Four lifting screws and four guide posts that raise a loaded cart stand on this plate. From the lift's centre, y rearward, the screws lie on a 280 mm circle from 13°, each in two 12 × 32 × 10 mm bearings; their housings cover the upper 12 mm and take three M5 screws on 58 mm. The posts, 20 mm with 25 mm collars, lie on a 184 mm circle from 58°; their housings have 32 mm spigots and M5 screws on 47 mm. Motor posts stand at (64, 156), (116, 166), (116, 203) and (30, 239), a 20 mm idler post at (18, 140), and a belt tensioner's M6 screws at (138, 83) and (138, 101). Screws from below hold the motor posts (M6) and the idler post (M8). A sensor bracket takes M5 screws at (±12, −12), and a brake resistor M3 screws at (−51, 236) and (11, 236). Under the plate's front edge lie the wheel motors' drivers, whose inner screws at (±8, −166) a key must reach from above. Frame flanges support it at x = ±150 to 182, with M6 nuts at ±171, y = −105, 105 and 205; beams cross at y = 37 to 40 and 213 to 217. The rear screw presses down with 2.6 kN; the front one pulls up with 1.1 kN. Yearly need: 400.

What matters here is that eight axes stand parallel, or the lift binds. So the outline and windows are laser cut from 15 mm 6061 plate, and all eight seats are then bored in one set-up. Aluminium keeps it near 5 kg; steel would be about 15.

The screw seats are 32 mm wide and 8 mm deep, over a 27 mm hole. That leaves 7 mm under the bearing: 2,600 N over π × 32 × 7 = 704 mm² is 3.7 MPa in shear. The post seats are also 32 mm, and 4.5 mm deep. They centre the housings' spigots, and the posts' collars rest in them while the lift's moving part is off.

The plate reaches over both flanges and both beams, and narrows to 140 mm at the front, where only one screw needs it. The fixed idler's post stands in a well 5 mm deep, which helps it against the belt's pull. One window lies between the seats and one behind them.

The part in build123d (millimetres):

```python
"""Lift base."""

import math
from build123d import *

ADD = Mode.ADD
CUT = Mode.SUBTRACT
SIDES = (1, -1)
FAR = 600
CLEAR = {3: 3.4, 4: 4.5, 5: 5.5, 6: 6.6, 8: 9}
FLANGE_X = 182
BOLT_X = 171
LIFT_BOLTS = (-105, 105, 205)
SCREW_R = 140
SCREW_ANGLE = 13
POST_R = 92
LIFT_BASE_T = 15
IDLER_WELL = (20.1, 5)
SCREW_BEARING, SEAT_DEPTH = (12, 32, 10), 8  # 7201
HOUSING_PCD = 58
GUIDE_PCD = 47
POST_D = 20
POST_WELL = 4.5
IDLERS = [(100, 92), (18, 140)]
SLIDE_SLOTS = [(38, -9), (38, 9)]
MOTOR_POSTS = [(64, 156), (116, 166), (116, 203), (30, 239)]
BRACKET_Y = -34
WHEEL_DRIVER_AT = (63, -166)
RESISTOR_AT = (-20, 236)
RESISTOR_BOLT = 31


def ring(diameter, count, start=0, centre=(0, 0)):
    turns = [math.radians(start + 360 * k / count) for k in range(count)]
    return [(centre[0] + diameter / 2 * math.cos(a), centre[1] + diameter / 2 * math.sin(a)) for a in turns]


def around(centre, spots):
    return [(centre[0] + x, centre[1] + y) for x, y in spots]


def mirrored(half):
    """A whole outline from its right half."""
    return half + [(-p[0], *p[1:]) for p in reversed(half)]


def outline(points, plane=Plane.XY):
    """A polygon; a third number rounds that corner."""
    with BuildSketch(plane) as sketch:
        flat = [p[:2] for p in points]
        area = sum(a[0] * b[1] - a[1] * b[0] for a, b in zip(flat, flat[1:] + flat[:1]))
        Polygon(*(flat if area > 0 else flat[::-1]), align=None)
        for radius in sorted({p[2] for p in points if len(p) > 2}):
            spots = [Vector(p[:2]) for p in points if p[2:] == (radius,)]
            fillet([v for v in sketch.vertices() if any((Vector(v) - s).length < 1e-6 for s in spots)], radius)
    return sketch.sketch


def rect(u0, u1, v0, v1, *radius):
    return [(u0, v0, *radius), (u1, v0, *radius), (u1, v1, *radius), (u0, v1, *radius)]


def prism(points, plane, length, mode=ADD):
    extrude(outline(points, plane), length, dir=plane.z_dir, mode=mode)


def rods(diameter, spots, start, end, plane=Plane.XY, mode=ADD, end_diameter=None):
    """Cylinders or cones square to the plane, between two heights over it."""
    with Locations(*[plane.location * Pos(u, v, (start + end) / 2) for u, v in spots]):
        if end_diameter is None:
            Cylinder(diameter / 2, end - start, mode=mode)
        else:
            Cone(diameter / 2, end_diameter / 2, end - start, mode=mode)


def holes(diameter, spots, start=-FAR, end=FAR, plane=Plane.XY, end_diameter=None):
    rods(diameter, spots, start, end, plane, CUT, end_diameter)


def pair(x, centre=(0, 0)):
    return around(centre, [(x, 0), (-x, 0)])


def flange_bolts(rows):
    return [(s * BOLT_X, y) for y in rows for s in SIDES]


SCREWS = ring(2 * SCREW_R, 4, SCREW_ANGLE)
POSTS = ring(2 * POST_R, 4, SCREW_ANGLE + 45)
HOUSING_BOLTS = [p for c in SCREWS for p in ring(HOUSING_PCD, 3, 60, c)]
GUIDE_BOLTS = [p for c in POSTS for p in ring(GUIDE_PCD, 3, 60, c)]
SLIDE_BOLTS = around(IDLERS[0], SLIDE_SLOTS)
BRACKET_BOLTS = pair(12, (0, BRACKET_Y + 22))
RESISTOR_BOLTS = pair(RESISTOR_BOLT, RESISTOR_AT)

with BuildPart() as part:
    prism(mirrored([(70, -176, 8), (70, -120, 10), (FLANGE_X, -120, 6), (FLANGE_X, 229, 6), (108, 229, 6), (108, 249, 6)]), Plane.XY, LIFT_BASE_T)
    for window in (rect(-62, 28, 182, 222, 12), rect(-40, 14, 12, 84, 12)):
        prism(window, Plane.XY, LIFT_BASE_T, CUT)
    holes(27, SCREWS)
    holes(SCREW_BEARING[1], SCREWS, LIFT_BASE_T - SEAT_DEPTH, LIFT_BASE_T)
    holes(POST_D, POSTS)
    holes(SCREW_BEARING[1], POSTS, LIFT_BASE_T - POST_WELL, LIFT_BASE_T)  # the posts rest here while the carrier is off
    prism(rect(-12, 12, -FAR, WHEEL_DRIVER_AT[1] + 3, 3), Plane.XY, LIFT_BASE_T, CUT)  # a key reaches the drivers' inner screws
    holes(5, HOUSING_BOLTS + GUIDE_BOLTS + BRACKET_BOLTS)
    holes(CLEAR[6], flange_bolts(LIFT_BOLTS) + MOTOR_POSTS)
    holes(CLEAR[8], IDLERS[1:])
    holes(6, SLIDE_BOLTS)
    holes(IDLER_WELL[0], IDLERS[1:], LIFT_BASE_T - IDLER_WELL[1], LIFT_BASE_T)
    holes(3, RESISTOR_BOLTS, LIFT_BASE_T - 7, LIFT_BASE_T)

result = part.part
```
